- This is the upper deck of a palm-sized quadcopter. It ties three standoffs together, locates two upright camera guards and carries the control board below.
- Datum: deck centre, x forward, y left.
- Standoffs: M2, at (18.0, 0) and (0, ±18.0).
- Guards: upright plates 1.5 mm thick, held 18 mm apart inside by spacers. Each has a slot 6.1 mm long and 1.6 mm high, centred on x = 0. Their screws should pull them firmly against the deck, without play.
- Control board: M2 screws at (1, ±5.5) and (-6, ±6.5).
- Propellers sweep 55 mm circles at deck height, centred on (±30, ±30).
- Load: plugging in the battery pushes the board up with 15 N at (-7, -17.3).
- Needed: 3,000 a year, for dry indoor use.

Two standoffs lie outside the guards, so the deck has to pass through them. I give it a 6 mm wide tongue on each side that runs through the guard's slot to its standoff. Glass-epoxy of exactly 1.5 mm leaves 0.1 mm of play in the 1.6 mm slot. Routing doesn't change the thickness, though, and ordinary sheet can be about 0.13 mm over, too thick to enter. The sheet must be ordered to 1.5 ± 0.075 mm, which leaves at least 0.025 mm.

The shoulders beside the tongues stand 9.15 mm from the centre, 0.15 mm beyond the spacers' ends. The screws then spring the guards against them. Round reliefs of 0.6 mm radius at the tongue roots let the guards seat flat, and a 1 mm cutter reaches into them.

The battery's push lies behind the side standoffs, so the right tongue takes about 18 N. The bending at its shoulder is 18 x 8.9 = 160 N mm, or 71 MPa over 6 x 1.5 mm. Glass-epoxy bears that easily. A tapering beak reaches the nose standoff, with a triangular window to save weight. The edges stay at least 1.7 mm outside the propeller circles.

The part in build123d (millimetres):

```python
"""Top plate."""

import math
from build123d import *

PLATE = 1.5
POST_SQUARE = 25.5  # Whoop frame pattern
POST_RADIUS = POST_SQUARE / math.sqrt(2)
POST_ANGLES = (0, 90, 270)  # nose, left, right
SCREW_HOLE = 2.2  # clearance for M2
RELIEF_R = 0.6  # corner reliefs of the routed joints
CAGE_WIDTH = 18
SHOULDER_NIP = 0.15  # proud of the spacers' ends: their screws spring each side plate over its shoulder with about 35 N
TONGUE = 6
SHOULDER_FRONT = 8.5
SHOULDER_REAR = 8.5
BEAK_WAIST = (13, 5.5)
BEAK_WINDOW = [(15.8, 0, 0.6), (5, 6, 1), (5, -6, 1)]
MOUNTS = [(1, 5.5), (1, -5.5), (-6, 6.5), (-6, -6.5)]  # on the craft; the board fits them one way only


def turned(x, y, degrees):
    c, s = math.cos(math.radians(degrees)), math.sin(math.radians(degrees))
    return x * c - y * s, x * s + y * c


POSTS = [turned(POST_RADIUS, 0, a) for a in POST_ANGLES]


def near(sketch, x, y):
    return sketch.vertices().sort_by_distance((x, y, 0))[0]


def rounded(corners):
    """A polygon of (x, y, radius) corners."""
    with BuildSketch(mode=Mode.PRIVATE) as shape:
        area = sum(a[0] * b[1] - b[0] * a[1] for a, b in zip(corners, corners[1:] + corners[:1]))
        Polygon(*[c[:2] for c in (corners if area > 0 else corners[::-1])], align=None)
        for x, y, r in corners:
            if r:
                fillet(near(shape, x, y), r)
    return shape.sketch


def top_plate_sketch():
    half, r = CAGE_WIDTH / 2 + SHOULDER_NIP, TONGUE / 2
    flank = math.degrees(math.atan2(BEAK_WAIST[1], POST_RADIUS - BEAK_WAIST[0]) - math.asin(r / math.hypot(BEAK_WAIST[1], POST_RADIUS - BEAK_WAIST[0])))
    x, y = turned(0, r, -flank)
    left = [(POST_RADIUS + x, y, 0), (*BEAK_WAIST, 15), (SHOULDER_FRONT, half, 1), (-SHOULDER_REAR, half, 2)]
    body, window = rounded(left + [(a, -b, c) for a, b, c in left[::-1]]), rounded(BEAK_WINDOW)
    with BuildSketch(mode=Mode.PRIVATE) as plate:
        add(body)
        with Locations((POST_RADIUS, 0)):
            Circle(r)
        SlotCenterToCenter(2 * POST_RADIUS, TONGUE, rotation=90)  # the tongues pass through the side plates
        with GridLocations(TONGUE + 2 * RELIEF_R, 2 * half, 2, 2):
            Circle(RELIEF_R, mode=Mode.SUBTRACT)
        add(window, mode=Mode.SUBTRACT)
    return plate.sketch


outline = top_plate_sketch()
with BuildPart() as plate:
    extrude(outline, PLATE, dir=(0, 0, 1))
    with Locations(*[(x, y, PLATE) for x, y in POSTS + MOUNTS]):
        Hole(SCREW_HOLE / 2)

result = plate.part
```
